- The job: right-hand upright of an open 19-inch rack, carrying one side of eight units of equipment.
- Datum: outer front corner at the first unit's lower boundary; dimensions run inboard, back and up. The post leans back 10°.
- Equipment: 44.45 mm units, fixings at 6.35, 22.225 and 38.1 in each, 16.95 inboard. Cage nuts need 9.5 ± 0.1 mm squares in 1.7 to 2.7 mm panel. Bodies start 24.5 inboard.
- Foot: flat against the outer side up to 45; M5 screws from outside, 12 back, at −30 and +30. Its level floor lies 55 mm vertically below the datum.
- Crossmember: on the front face; M5 screws from the front, 16 inboard, at −42 and −11.
- An M6 earth bolt, above the foot.
- Only a screwdriver is available at assembly.
- Load: 245 N down, giving 38 N m at the upper foot screw.
- Indoor use, 3,000 a year.

The load bends the post backward, so it needs depth front to back and a flat face for equipment. A G-section folded from 2 mm DC01 steel gives both: a 24 mm flange, a 32 mm web and a 10 mm back with a returning lip. At a square hole its modulus is about 890 mm³, so 38 N m gives about 43 MPa. Sideways it is much weaker, about 158 mm³, and relies on fitted equipment for bracing.

Back and lip form one open hem, since no brake punch fits behind a square lip this narrow.

The 24 squares suit a turret punch. They are cut at 9.6 mm, and powder closes them to about 9.5. Small 3 mm holes mark the units.

With no spanner at assembly, four 6.4 mm holes take pressed-in M5 nuts; the lowest is 7.5 mm from the end. A fifth, 75 mm up the web, clears the earth bolt. The post stops 2 mm above the last square and 0.7 mm above the foot's floor.

The part in FreeCAD (millimetres):

```python
"""Post right. G-section post. Origin: its outer front corner, at the lower boundary of the first unit."""

import math

import FreeCAD as App
import Part
from FreeCAD import Vector

U = 44.45
UNITS = 8
UNIT_HOLES = (6.35, 22.225, 38.1)
COLUMNS = 465.1
OPENING = 451  # 450 at least
SQUARE = 9.6  # cage nut hole, 9.5 once coated
T = 2
BEND_R = 1.5
OUTER_R = BEND_R + T
WIDTH = 503  # over the brackets
NUT_HOLE = 6.4
POST_X = WIDTH / 2 - T
POST_FACE = POST_X - OPENING / 2
POST_DEPTH = 32
POST_BACK = 10
HEM_LEG = 8
HEM_START = POST_DEPTH - POST_BACK / 2
POST_CORNER_R = 1.5
POST_BOTTOM, POST_TOP = -49.5, UNITS * U + 0.5
COLUMN_IN = POST_X - COLUMNS / 2
SQUARES = [unit * U + hole for unit in range(UNITS) for hole in UNIT_HOLES]
MARK_D, MARK_IN = 3, 9
MARKS = [unit * U for unit in range(UNITS)]
CROSS_MIDDLE, CROSS_SCREW_SPAN, CROSS_SCREW_IN = -26.5, 31, 16  # for the crossmember
CROSS_SCREWS = (CROSS_MIDDLE - CROSS_SCREW_SPAN / 2, CROSS_MIDDLE + CROSS_SCREW_SPAN / 2)
SIDE_SCREWS = (-30, 30)
SIDE_SCREW_BACK = 12
EARTH_UP = 75  # hole in a bare patch of the web, for the M6 bolt of an earth lead
FACE_HOLES = [(CROSS_SCREW_IN, up) for up in CROSS_SCREWS]
WEB_HOLES = [(SIDE_SCREW_BACK, up) for up in (*SIDE_SCREWS, EARTH_UP)]


def line(*points):
    return Part.LineSegment(*[Vector(x, y, POST_BOTTOM) for x, y in points]).toShape()


def arc(*points):
    return Part.Arc(*[Vector(x, y, POST_BOTTOM) for x, y in points]).toShape()


# Middles of the bend's outer and inner arcs, from the outer corner
outer_mid = -OUTER_R + OUTER_R * math.sqrt(0.5)
inner_mid = -OUTER_R + BEND_R * math.sqrt(0.5)

profile = Part.Wire([
    line((-POST_BACK, HEM_LEG - HEM_START), (-POST_BACK, -HEM_START)),
    arc((-POST_BACK, -HEM_START), (-POST_BACK / 2, -POST_DEPTH), (0, -HEM_START)),
    line((0, -HEM_START), (0, -OUTER_R)),
    arc((0, -OUTER_R), (outer_mid, outer_mid), (-OUTER_R, 0)),
    line((-OUTER_R, 0), (-POST_FACE, 0)),
    line((-POST_FACE, 0), (-POST_FACE, -T)),
    line((-POST_FACE, -T), (-OUTER_R, -T)),
    arc((-OUTER_R, -T), (inner_mid, inner_mid), (-T, -OUTER_R)),
    line((-T, -OUTER_R), (-T, -HEM_START)),
    arc((-T, -HEM_START), (-POST_BACK / 2, T - POST_DEPTH), (T - POST_BACK, -HEM_START)),
    line((T - POST_BACK, -HEM_START), (T - POST_BACK, HEM_LEG - HEM_START)),
    line((T - POST_BACK, HEM_LEG - HEM_START), (-POST_BACK, HEM_LEG - HEM_START)),
])
post = Part.Face(profile).extrude(Vector(0, 0, POST_TOP - POST_BOTTOM))

# Corners of the two free edges, the only edges as long as the sheet is thick
corners = [edge for edge in post.Edges if abs(edge.Length - T) < 1e-6]
post = post.makeFillet(POST_CORNER_R, corners)

# Cage nut holes, unit marks and holes for the crossmember's nuts
inwards = Vector(0, -1, 0)
holes = [
    Part.makeBox(SQUARE, T, SQUARE, Vector(-COLUMN_IN - SQUARE / 2, -T, up - SQUARE / 2))
    for up in SQUARES
]
holes += [Part.makeCylinder(MARK_D / 2, T, Vector(-MARK_IN, 0, up), inwards) for up in MARKS]
holes += [
    Part.makeCylinder(NUT_HOLE / 2, T, Vector(-inward, 0, up), inwards)
    for inward, up in FACE_HOLES
]

# Holes for the bracket's nuts and the earth bolt
holes += [
    Part.makeCylinder(NUT_HOLE / 2, T, Vector(0, -back, up), Vector(-1, 0, 0))
    for back, up in WEB_HOLES
]

result = post.cut(holes)
Part.show(result)
```
